We need the pinion that takes a servo motor's torque to the base gear of a robot arm, 400 a year. Distances run from the motor's mounting face along its shaft.

The shaft is 22 mm, with a shoulder at 6.5 and its end at 40. It has a 6 mm parallel key that needs 2.8 mm of depth in the hub, and an M8 thread in its end. The mating gear has 86 teeth of module 1.5, 20° pressure angle, and is case-hardened. It lies between 26 and 40, with its axis 84 mm from the motor's. The pinion turns in a greased pocket 48 mm across that ends at 51.5.

The motor gives 6 N m continuously and about 15 N m at peak, in both directions, at up to 4,000 rpm.

The centre distance settles the tooth count: 2 × 84 / 1.5 = 112 teeth in all, less 86, leaves 26. The pitch diameter is 39 mm and the tips measure 42, so 3 mm stays free all round in the pocket.

At peak the teeth carry 15 / 0.0195 = 770 N. The flanks see the load reverse all day against a hardened gear, so I choose 16MnCr5: turned, broached, hobbed and case-hardened, with the bore ground last.

The teeth run from 25 to 40.5 and overlap the mating gear at both ends. Behind them the hub is 34 mm, less than the 35.25 mm root diameter, so the hob runs out freely. Above the keyway 3.2 mm of hub remains.

The bore starts at the shaft's shoulder and ends 0.5 mm beyond the shaft. A washer and an M8 screw can therefore clamp the pinion against the shoulder.

CAD program (CadQuery, mm):

```python
"""J1 pinion."""

import math
import cadquery as cq

LEAD_IN = 0.5
KEY = (6, 2.8)  # DIN 6885 key: width, depth in hub
PRESSURE_ANGLE = math.radians(20)

SHAFT = 22
SHOULDER = 6.5
COLLAR = 34

MODULE = 1.5
COUNT = 26
START = 25
END = 40.5
BACKLASH = 0.08

pitch_d = MODULE * COUNT
tip_d = pitch_d + 2 * MODULE
root_d = pitch_d - 2.5 * MODULE
base_d = pitch_d * math.cos(PRESSURE_ANGLE)


def polar(radius, angle):
    return radius * math.cos(math.radians(angle)), radius * math.sin(math.radians(angle))


def half(radius):
    """Half a tooth's angle at that radius."""
    roll = math.acos(min(base_d / 2 / radius, 1))
    return math.degrees((math.pi * MODULE / 2 - BACKLASH) / pitch_d + math.tan(PRESSURE_ANGLE) - PRESSURE_ANGLE - math.tan(roll) + roll)


def flank():
    """Foot, middle and top of a gap's flank as (radius, angle from the gap's middle)."""
    foot, top = max(base_d, root_d + 0.6 * MODULE) / 2, tip_d / 2 + 0.1 * MODULE
    return [(r, 180 / COUNT - half(r)) for r in (foot, (foot + top) / 2, top)]


# turned blank with its bore
bore_r, collar_r, tip_r = SHAFT / 2, COLLAR / 2, tip_d / 2
pinion = (
    cq.Workplane("XZ")
    .polyline([
        (collar_r - LEAD_IN, SHOULDER),
        (collar_r, SHOULDER + LEAD_IN),
        (collar_r, START),
        (tip_r - LEAD_IN, START),
        (tip_r, START + LEAD_IN),
        (tip_r, END - LEAD_IN),
        (tip_r - LEAD_IN, END),
        (bore_r + LEAD_IN, END),
        (bore_r, END - LEAD_IN),
        (bore_r, SHOULDER + LEAD_IN),
        (bore_r + LEAD_IN, SHOULDER),
    ])
    .close()
    .revolve(360, (0, 0, 0), (0, 1, 0))
)

# keyway
width, depth = KEY
keyway = (
    cq.Workplane("XY", origin=(0, 0, SHOULDER))
    .box(bore_r + depth, width, END - SHOULDER, centered=(False, True, False))
)
pinion = pinion.cut(keyway)

# tooth gaps
foot, middle, top = flank()
root = root_d / 2
root_angle = 180 / COUNT - half(root)
gap = (
    cq.Workplane("XY", origin=(0, 0, START))
    .moveTo(*polar(root, root_angle))
    .lineTo(*polar(*foot))
    .threePointArc(polar(*middle), polar(*top))
    .lineTo(tip_r + MODULE, 0)
    .lineTo(*polar(top[0], -top[1]))
    .threePointArc(polar(middle[0], -middle[1]), polar(foot[0], -foot[1]))
    .lineTo(*polar(root, -root_angle))
    .close()
    .extrude(END - START)
)
gaps = (
    cq.Workplane("XY")
    .polarArray(0, 180 / COUNT, 360, COUNT)
    .eachpoint(lambda loc: gap.val().moved(loc))
)

result = pinion.cut(gaps)
```
